Beside a drone's inspection camera sits the small motor that tilts it. Design a cover that keeps rain and fingers off this motor.

Measure from the point where the tilt and roll axes cross: x along the tilt axis away from the camera, y to the rear, z across both. The motor is 28 mm in diameter, from x = 11.5 to 42.5. A metal arm, 4 mm thick and 28 wide with a round end, carries it at x = 42.5 to 46.5 and runs off to the rear. Two screw heads, 5.7 mm across, lie on the arm's outer face at z = ±9.5; a driver must reach them. Two 2.5 mm leads arrive from the rear at x = 23. The camera's bracket, 28 mm wide, turns at x = 9 to 11.5 and must not be touched. The camera ends at x = 6.5 and tilts from 30° upward to straight down. Looking ahead, it is 62 mm across in z and 30 in y, and the two should look like one unit.

The cover goes on from the front, before the motor, which enters from the camera's side. We need 150 a year.

The cover needs openings on four sides and a deep pocket, for only 150 a year. Printed in PA12 powder it needs no tool and no draft, and the nylon is tough enough for knocks.

It is a box with 1.5 mm walls, 62 mm across to match the camera and 34 deep, which leaves the motor 1.5 mm at front and back. It runs from x = 12 to 48. The side towards the camera stays open in the middle, so the motor can enter, and its edge keeps 0.5 mm off the turning bracket.

When the camera looks straight down, it covers only z = ±15 of this side. An opening over the full ±29.5 mm would then leave a gap of up to 14.5 × 31 mm at each end, for rain and fingers. So both ends are closed by 1.5 mm walls at x = 12 to 13.5, which leave 31 × 31 mm for the motor. Beside the round motor, the corners of this opening pass a rod of 2 × (15.5 × √2 - 14) / (1 + √2) = 6.6 mm at most, which is too narrow for a finger. Rain that still blows in runs out by a 4 mm drain hole in the lower wall, at z = -31 and x = 16, just behind the end wall.

The floor's inner face is at 46.5, where it lies on the arm and is bonded. A slot in the rear wall, 4.4 × 28.6 mm, lets the box slide over the arm's end from the front.

Two 6.5 mm holes in the floor clear the screw heads and admit the driver. An 8 × 6 mm opening in the rear wall takes both leads.

The part in build123d (millimetres):

```python
"""Tilt housing. It slides over the roll arm's end and covers the tilt motor."""

from build123d import *

CAMERA_SIZE = (30, 62)
CRADLE_X = 9
CRADLE_T = 2.5
GIMBAL_ROTOR_L = 12
GIMBAL_STATOR_L = 19
GIMBAL_PITCH = 19
GIMBAL_WAY = 8
GIMBAL_MOTOR_L = GIMBAL_ROTOR_L + GIMBAL_STATOR_L
HOUSING_X, HOUSING_DEPTH, HOUSING_WALL = (12, 48), 34, 1.5
TILT_SEAT = CRADLE_X + CRADLE_T + GIMBAL_MOTOR_L
ROLL_ARM_T = 4
ROLL_ARM_W = 28
ROLL_ARM_WAY = 23
MOTOR_WAY = HOUSING_DEPTH - 2 * HOUSING_WALL
DRAIN_D, DRAIN_X = 4, 16

(near, far), floor = HOUSING_X, TILT_SEAT + ROLL_ARM_T
with BuildPart() as housing:
    with BuildSketch(Plane.YZ.offset(near)):
        RectangleRounded(HOUSING_DEPTH, CAMERA_SIZE[1], 5)
    extrude(amount=far - near)
    with BuildSketch(Plane.YZ.offset(near + HOUSING_WALL)):
        RectangleRounded(HOUSING_DEPTH - 2 * HOUSING_WALL, CAMERA_SIZE[1] - 2 * HOUSING_WALL, 5 - HOUSING_WALL)
    extrude(amount=floor - near - HOUSING_WALL, mode=Mode.SUBTRACT)
    with Locations((near, 0)):
        Box(4 * HOUSING_WALL, MOTOR_WAY, MOTOR_WAY, mode=Mode.SUBTRACT)  # the motor's way in, between two end walls
    with Locations(*[Location((far, 0, side * GIMBAL_PITCH / 2), (0, 90, 0)) for side in (-1, 1)]):
        Hole(3.25, far - floor)  # for the heads of the motor's screws
    with Locations((floor, HOUSING_DEPTH / 2)):
        Box(ROLL_ARM_T + 0.4, 4 * HOUSING_WALL, ROLL_ARM_W + 0.6, align=(Align.MAX, Align.CENTER, Align.CENTER), mode=Mode.SUBTRACT)
    with Locations((ROLL_ARM_WAY, HOUSING_DEPTH / 2)):
        Box(GIMBAL_WAY, 4 * HOUSING_WALL, 6, mode=Mode.SUBTRACT)  # the cable's way in
    with Locations((DRAIN_X, 0, -CAMERA_SIZE[1] / 2)):
        Cylinder(DRAIN_D / 2, 4 * HOUSING_WALL, mode=Mode.SUBTRACT)  # the drain, behind the lower end wall

result = housing.part
```
